Shell of a prosthetic finger's first segment: it encloses the motor and carries the fingertip's hinge. Millimetres from the knuckle axis; z along the finger, y to its back, x across.

- Steel carrier: face at z 3.5, M1.6 threads at x ±3.5, y 3.8.
- Knuckle cap: the shell holds its tab, which is 3.4 wide, lies at y 17.1 to 18.15 and reaches to z 6.3.
- Gearmotor, screwed into the carrier by its nose: 10 across, axis at y 12, rear end at z 38.3. Two leads return from there to the knuckle.
- Fingertip hinge: 2 mm pin at y 12, z 44.5; fork cheeks 5.9 either side of the middle; 104° of travel. Lugs inside the cheeks need a stop when straight.
- A doubled 0.8 cord runs under the motor, over a roller (2.8 across, 3.9 long) at y 5, z 35.4, to the fingertip. At the knuckle it winds on a fixed wheel, 4 wide, which reaches 6 from the axis where it faces the shell.
- A 2.4 return spring hooks on a 1 mm pin at y 15.3, z 47.8.
- Loads: 200 N on the palm side at z 12; 12 N on the pad, 34 beyond the hinge.
- At most 17 wide.
- 600 a year.

Motor, hinge and cord must line up within a slim finger, so the shell is one piece of 7075, milled and black anodised.

It slides over the motor with a 10.1 mm bore, and two screws hold its flange to the carrier. The motor inside backs the shell against the 200 N. Behind it an 8 mm room, 1.5 mm deep, lets the leads turn into their own channel. The flange is 14.4 mm wide. Toward the hinge the sides narrow, to a 0.75 mm wall beside the motor's last millimetre.

The end is a barrel, 12.2 mm across and 11.6 mm wide, which leaves 0.1 mm to each cheek of the fork. A recess in each side ends in a step, where the fork's lugs stop the straight tip metal to metal. The hinge pin presses into the barrel.

A slot 3 mm wide over the back frees the spring. On the palm side, a window holds the roller, and a rounded edge behind it guides the cord.

The part in CadQuery (millimetres):

```python
"""Finger housing."""

import math
import cadquery as cq

FINGER_L = 44.5
CLEAR = {1.6: 1.8, 2: 2.2, 2.5: 2.7, 3: 3.2}
LEAD_IN = 0.3
MOTOR_D, MOTOR_Y, MOTOR_FACE = 10, 12, -3.5
MOTOR_L = 41.8
SEAM, SCREW_SEAT, FLANGE_END, FLANGE_Y = 3.5, 6.2, 8, 1.8
ROOT_SCREWS = [(3.5, 3.8), (-3.5, 3.8)]
SLIT = (-6, 6, 17.5, 21, FLANGE_END - 0.9, FLANGE_END)  # across the housing's back
HUMP_ROOM, KEYWAY = (-2.2, 2.2, 0, 8, SEAM, 5.8), (-2.6, 2.6, 15, 18.2, SEAM, 6.5)
CHANNEL_D, LEAD_CHANNEL, TENDON_CHANNEL = 3.2, (3.4, 8.9), (0, 7.3)
LEAD_ROOM = (8, 1.5)  # behind the motor, the leads turn to their channel from wherever its thread stops
DIGIT_R = 7.2
BARREL_R = 6.1
BARREL_X = 5.8
JOINT_PIN_D = 2
DISH_D, DISH_DEPTH, DISH_LEAN = 7.6, 0.35, 48  # round the end of the spring's slot
ROLLER_L = 3.9
ROLLER_Y = 5
ROLLER_BACK = 9.1
NECK_BACK = 7.4
GUIDE_Y, GUIDE_R, GUIDE_BACK = 6.95, 1.5, 5.75  # the tendon's rounded guide behind the motor
SMALL_PIN_D = 1
SPRING_ROOT = (3.3, 3.3)
SLOT_ROOF = 1.7  # the barrel is open to here behind its pin, so that the spring of a closed finger runs free
TRACK_X, TRACK_HUB_R, TRACK_END = 4.5, 2.4, -3.4  # the recess in each side of the barrel
STOP_LUG_Y = 1.5
X, Z = (1, 0, 0), (0, 0, 1)


def polar(r, degrees):
    return r * math.cos(math.radians(degrees)), r * math.sin(math.radians(degrees))


def block(x0, x1, y0, y1, z0, z1):
    middle = ((x0 + x1) / 2, (y0 + y1) / 2, (z0 + z1) / 2)
    return cq.Workplane(origin=middle).box(abs(x1 - x0), abs(y1 - y0), abs(z1 - z0))


def rod(at, way, d, length):
    return cq.Workplane(obj=cq.Solid.makeCylinder(d / 2, length, cq.Vector(*at), cq.Vector(*way)))


def reamed(at, way, d, depth):
    """A fitting bore, with a lead-in at its mouth."""
    mouth = d / 2 + LEAD_IN
    return rod(at, way, d, depth).union(
        cq.Workplane(obj=cq.Solid.makeCone(mouth, 0, mouth, cq.Vector(*at), cq.Vector(*way)))
    )


def flare(at, d, r):
    """Rounds the mouth of a bore that runs along z from there."""
    x, y, z = at
    return (
        cq.Workplane("XZ", origin=(x, y, z - 0.01))
        .moveTo(0, 0)
        .lineTo(d / 2 + r + 0.02, 0)
        .lineTo(d / 2 + r + 0.02, 0.01)
        .lineTo(d / 2 + r, 0.01)
        .tangentArcPoint((d / 2, 0.01 + r), relative=False)
        .lineTo(d / 2, r + 0.1)
        .lineTo(0, r + 0.1)
        .close()
        .revolve(360, (0, 0, 0), (0, 1, 0))
    )


def tube_section(z, half, palm, corner):
    """Round at the back, squarer on the palm side, where the tendon and the leads run."""
    return (
        cq.Workplane(origin=(0, 0, z))
        .moveTo(-half, MOTOR_Y)
        .lineTo(-half, palm + corner)
        .tangentArcPoint((-half + corner, palm), relative=False)
        .lineTo(half - corner, palm)
        .tangentArcPoint((half, palm + corner), relative=False)
        .lineTo(half, MOTOR_Y)
        .threePointArc((0, MOTOR_Y + half), (-half, MOTOR_Y))
        .close()
        .val()
    )


def tube(end, palm=4.9, corner=4.4):
    sections = [tube_section(FLANGE_END, DIGIT_R - 0.15, 4.9, 6.4), tube_section(end, 6, palm, corner)]
    return cq.Workplane(obj=cq.Solid.makeLoft(sections, True))


def housing_root(body, motor_length):
    """Flange, screw seats, motor bore, the leads' channel and the keyway for the cap's tab."""
    flange = (
        cq.Workplane(origin=(0, 0, SEAM))
        .polyline([(-DIGIT_R, MOTOR_Y), (-DIGIT_R, 6), (-5.8, FLANGE_Y), (5.8, FLANGE_Y), (DIGIT_R, 6), (DIGIT_R, MOTOR_Y)])
        .close()
        .extrude(FLANGE_END - SEAM)
        .edges("|Z and <Y")
        .fillet(1.8)
        .union(rod((0, MOTOR_Y, SEAM), Z, 2 * DIGIT_R, FLANGE_END - SEAM))
    )
    body = body.union(flange)
    for x, y in ROOT_SCREWS:
        body = body.cut(block(math.copysign(1.8, x), 3 * x, 0, 5.5, SCREW_SEAT, FLANGE_END + 1))
        body = body.cut(rod((x, y, SEAM), Z, CLEAR[1.6], SCREW_SEAT - SEAM))
    depth = MOTOR_FACE + motor_length + 0.1 - SEAM
    return (
        body.cut(block(*HUMP_ROOM))
        .cut(block(*SLIT))
        .cut(block(*KEYWAY).edges("|Z").fillet(0.85))
        .cut(rod((0, MOTOR_Y, SEAM), Z, MOTOR_D + 0.1, depth))
        .cut(rod((0, MOTOR_Y, SEAM), Z, LEAD_ROOM[0], depth + LEAD_ROOM[1]))
        .cut(rod((*LEAD_CHANNEL, SEAM), Z, CHANNEL_D, depth + LEAD_ROOM[1]))
    )


def lug_track(start, end):
    """The recess round the hub on each side of a barrel, in which the fork's lug runs up to the step."""
    step = math.sqrt(TRACK_HUB_R**2 - STOP_LUG_Y**2)
    middle = (start + end) / 2
    return (
        cq.Workplane("YZ", origin=(start, 0, 0))
        .moveTo(-9, TRACK_END)
        .lineTo(-TRACK_HUB_R, TRACK_END)
        .lineTo(-TRACK_HUB_R, 0)
        .threePointArc((0, TRACK_HUB_R), (STOP_LUG_Y, step))
        .lineTo(STOP_LUG_Y, 9)
        .lineTo(-9, 9)
        .close()
        .extrude(end - start)
        .edges(
            cq.selectors.NearestToPointSelector((middle, STOP_LUG_Y, step))
            + cq.selectors.NearestToPointSelector((middle, -TRACK_HUB_R, TRACK_END))
        )
        .fillet(0.85)
    )


length = FINGER_L
neck, roller, guide = length - NECK_BACK, length - ROLLER_BACK, length - GUIDE_BACK
motor_length, window = MOTOR_L + length - FINGER_L, ROLLER_L / 2 + 0.1

dish = rod((0, MOTOR_Y, length), (0, *polar(1, 90 - DISH_LEAN)), DISH_D, 8).cut(
    rod((-8, MOTOR_Y, length), X, 2 * (BARREL_R - DISH_DEPTH), 16)
)

housing = tube(length).cut(block(-8, 8, 0, GUIDE_Y, neck, length + 1))
for s in (1, -1):
    housing = housing.cut(block(s * BARREL_X, s * 9, 0, 21, neck, length + 1))
barrel = rod((-BARREL_X, MOTOR_Y, length), X, 2 * BARREL_R, 2 * BARREL_X).edges("%CIRCLE").fillet(1.5)
roller_seat = block(-3.2, 3.2, ROLLER_Y - 1.6, 6.9, roller - 1.6, roller + 1.6).edges("|X and <Y").fillet(1.5)
housing = housing_root(housing.union(barrel).union(roller_seat), motor_length)
housing = housing.cut(dish)
for side in ((TRACK_X, 9), (-9, -TRACK_X)):
    housing = housing.cut(lug_track(*side).translate((0, MOTOR_Y, length)))

spring_slot = block(-1.5, 1.5, 0, 21, length + 1.5, length + 10).edges("|Y").fillet(1.45)  # slot for the spring
tendon_slot = block(-1.5, 1.5, 0, MOTOR_Y + SLOT_ROOF, guide + 1.9, length + 10).edges("|Y").fillet(1.2)  # and for the tendon
roller_room = (
    cq.Workplane("YZ", origin=(-window, 0, 0))
    .polyline([(0, roller - 2.6), (GUIDE_Y, roller - 2.6), (GUIDE_Y, guide), (GUIDE_Y + 1.15, guide + 3), (GUIDE_Y + 1.15, length - 1), (0, length - 1)])
    .close()
    .extrude(2 * window)
    .edges(cq.selectors.NearestToPointSelector((0, GUIDE_Y, guide)))
    .fillet(GUIDE_R)
)
housing = (
    housing.cut(spring_slot)
    .cut(tendon_slot)
    .cut(roller_room)
    .cut(block(-window, window, 0, MOTOR_Y, roller - 2.6, MOTOR_FACE + motor_length + 0.1))
    .cut(rod((*TENDON_CHANNEL, SEAM), Z, CHANNEL_D, roller - SEAM))
    .cut(flare((*TENDON_CHANNEL, HUMP_ROOM[5]), CHANNEL_D, 0.55))
    .cut(reamed((-BARREL_X, MOTOR_Y, length), X, JOINT_PIN_D, 2 * BARREL_X))
    .cut(rod((-8, MOTOR_Y + SPRING_ROOT[0], length + SPRING_ROOT[1]), X, SMALL_PIN_D, 16))
    .cut(rod((-4, ROLLER_Y, roller), X, SMALL_PIN_D, 8))
)

result = housing
```
